- One of two ribs that stiffen an overhanging shelf against an upright carriage plate.
- Datum: the corner where the shelf's underside meets the carriage's face, in the rib's mid-plane.
- Carriage: 5.5 mm holes for M5 bolts, 12 and 54 mm below the corner. A 4 mm dowel between them, 33 mm down, stands 6 mm proud.
- Shelf: 8 mm thick, 227 mm long, with countersunk M4 holes 30, 75 and 120 mm out. Its load enters through bolts 140 and 172 mm out.
- Load: up to 80 N on this rib, acting 243 mm out, when the load above moves to its side.
- Sag matters more than strength; the shelf carries a macro subject.
- Quantity: one a year.

Bending is greatest at the carriage, 80 N x 0.243 m = 19 N m, and fades outward. The rib follows it: 66 mm deep at the root, tapering to 2 mm at 188 mm, past the last load bolt.

Where the load enters, 140 mm out, about 20 mm of depth remains. Stress there is 80 x 103 over 10 x 20² / 6, about 12 N/mm², so 6061-T6 has ample strength and the depth serves stiffness.

The 10 mm thickness leaves room for M5 threads in the rear edge and M4 in the top edge. A slip-fit hole takes the dowel, which sets the height while the bolts only clamp. Both square edges are milled in one set-up, because any error there tilts the shelf.

CAD program (build123d, mm):

```python
"""Near gusset. The origin is the datum corner, but on a side face: the rib's mid-plane is z = 5. The shelf reaches out along -x, and y is up."""

from build123d import *

LOW = (Align.CENTER, Align.CENTER, Align.MIN)
HIGH = (Align.CENTER, Align.CENTER, Align.MAX)


def grid(xs, ys):
    return [(x, y) for x in xs for y in ys]


PITCH = {3: 0.5, 4: 0.7, 5: 0.8, 6: 1, 8: 1.25}
DOWEL_SLIP = 4.03
DOWEL_HOLE = 8
GUSSET_L, GUSSET_H, GUSSET_T, GUSSET_HEEL, GUSSET_TIP = 188, 66, 10, 19, 2
GUSSET_BOLTS, GUSSET_DOWEL, GUSSET_SCREWS = (-12, -54), -33, (-30, -75, -120)
ROOT_THREAD = 13
EDGE_THREAD = 10


def sunk(face, points, d, depth, out=1):
    """Flat-bottomed holes from a face; out = -1 where the face looks against its plane's normal."""
    with Locations(face):
        with Locations(*points):
            Cylinder(d / 2, depth, align=HIGH if out > 0 else LOW, mode=Mode.SUBTRACT)


def tapped(face, points, size, depth, out=1):
    """Blind threads, drilled three pitches deeper."""
    sunk(face, points, size, depth, out)
    sunk(face, points, size - PITCH[size], depth + 3 * PITCH[size], out)


with BuildPart() as gusset:
    with BuildSketch():
        Polygon((0, 0), (-GUSSET_L, 0), (-GUSSET_L, -GUSSET_TIP), (-GUSSET_HEEL, -GUSSET_H), (0, -GUSSET_H), align=None)
    extrude(amount=GUSSET_T)
    tapped(Plane.YZ, grid(GUSSET_BOLTS, [GUSSET_T / 2]), 5, ROOT_THREAD)
    sunk(Plane.YZ, [(GUSSET_DOWEL, GUSSET_T / 2)], DOWEL_SLIP, DOWEL_HOLE)
    tapped(Plane.XZ, grid(GUSSET_SCREWS, [GUSSET_T / 2]), 4, EDGE_THREAD, -1)

result = gusset.part
```
